When the gripper opens fully, its crosshead needs something solid to run against. That is your part, one in each of 30 grippers a year.

It goes between the two palm plates, which are 5 mm thick with 38.6 mm between them. They are already reamed to 6 mm for the finger links' pivots, and you may add a hole in each. Datum is the line through the two inner pivots. The crosshead must stop with its front face 18.2 mm ahead of it, and a camera's screw heads begin at 31 mm.

The crosshead strikes with two faces, each from 7.2 to 16 mm off the middle plane. The drive can push with 2.8 kN before it is switched off. Rain and dirt get in.

A round post across the gap meets both striking faces and needs no alignment. It is 10 mm in diameter, so its axis lies 23.2 mm ahead of the pivots and it ends about 3 mm short of the screw heads.

Each end steps down to 5.98 mm for 5 mm and sits in a plate hole of the same 6 mm as the pivots, so one reamer does them all. The shoulders rest between the plates and hold the post without a clip.

Each face presses with 1.4 kN. The post's middle sees about 145 MPa. The shoulders are the weakest place: 1,400 N × 2.5 mm on a 6 mm end gives about 170 MPa. Tempered 42CrMo4 carries that several times over, and its surface resists dents from repeated stops. Bare, it would rust in the rain, so the post is nickel-plated; the ends measure 5.98 mm over the plating.

CAD program (CadQuery, mm):

```python
"""Grip stop.

z is the post's axis. The origin lies midway between the palm plates and midway between the inner pivots, 23.2 mm ahead of their line.
"""

import cadquery as cq

PALM_GAP, PALM_T = 19.3, 5
PALM_H = PALM_GAP + PALM_T
GRIP_STOP_D = 10

pin = cq.Workplane("XY").cylinder(2 * PALM_H, 5.98 / 2).edges("%CIRCLE").chamfer(0.3)

post = (
    cq.Workplane("XY")
    .cylinder(2 * PALM_GAP, GRIP_STOP_D / 2)
    .edges("%CIRCLE")
    .chamfer(0.3)
    .union(pin)
)

result = post
```
